- Wake-up button at the back of a toy robot's crown; it passes a finger's push to a switch inside.
- Datum: top of the switch's plunger at rest, z outward along the push.
- Switch: plunger 3.5 mm across, 1 N, 0.25 mm of travel.
- Guide: a bore in the shell that narrows from 7.5 mm at the inside to 7.3 mm near the crown. Its inner end is at z = 1.7.
- The crown's sloping surface crosses the button's axis at about z = 12.
- The button must not fall out, and tolerances must never hold the switch down.
- 200,000 a year.

A stem about 10 mm long in a close bore slides without tipping, so this is a plain plunger, 7.2 mm across at the foot, with 0.5° of draft and a round dome. It is 13.1 mm long in all and stands out of the crown.

Two wings at the foot span 10.4 mm, too wide for the bore, and keep it in. They are 1.3 mm thick, which leaves 0.4 mm to the guide's end. That is the free play that keeps the switch released.

Solid ABS this thick would sink, so the inside is cored to a wall of about 1.1 mm. The core is wider than the switch's plunger, so a 1.1 mm web across it does the pressing.

The part in CadQuery (millimetres):

```python
"""Button."""

import math
import cadquery as cq

DRAFT = 1.5
BUTTON_D = 7.2
BUTTON_DOME_Y = 17.2
BUTTON_WING, BUTTON_WING_T = 5.2, 1.3
BOARD_Y = 1.6
BOARD_T = 1
SWITCH_H = 5


def tan(degrees):
    return math.tan(math.radians(degrees))


def bar(width, height, length, r=0.4, flare=-DRAFT):
    """A drafted bar or pocket with round corners, width by height where it starts."""
    grow = 2 * length * tan(flare)
    start = cq.Sketch().rect(width, height).vertices().fillet(r)
    end = cq.Sketch().rect(width + grow, height + grow).vertices().fillet(r)
    return (
        cq.Workplane("XY")
        .placeSketch(start, end.moved(cq.Location(cq.Vector(0, 0, length))))
        .loft(ruled=True)
    )


def button_skin():
    """Along z from the face that presses the switch; two wings keep it in the head."""
    length = BUTTON_DOME_Y - (BOARD_Y + BOARD_T + SWITCH_H)
    r = BUTTON_D / 2 - length * tan(0.5)
    return (
        cq.Workplane("XZ")
        .moveTo(0, 0)
        .lineTo(BUTTON_D / 2, 0)
        .lineTo(r, length)
        .threePointArc((r * math.sqrt(0.5), length + r * math.sqrt(0.5)), (0, length + r))
        .close()
        .revolve(360, (0, 0, 0), (0, 1, 0))
        .union(bar(2 * BUTTON_WING, 3, BUTTON_WING_T))
    )


def button_room():
    length = BUTTON_DOME_Y - (BOARD_Y + BOARD_T + SWITCH_H)
    below = cq.Workplane("XY").box(20, 20, 5, centered=(True, True, False)).translate((0, 0, -5))
    return (
        cq.Workplane("XZ")
        .polyline([
            (0, -1),
            (BUTTON_D / 2 - 1.1, -1),
            (BUTTON_D / 2 - 1.3, length + 0.6),
            (1, length + 2),
            (0, length + 2),
        ])
        .close()
        .revolve(360, (0, 0, 0), (0, 1, 0))
        .cut(bar(8, 1.1, length + 3, flare=0.5))
        .cut(below)
    )


skin = button_skin()
room = button_room()

result = skin.cut(room)
```
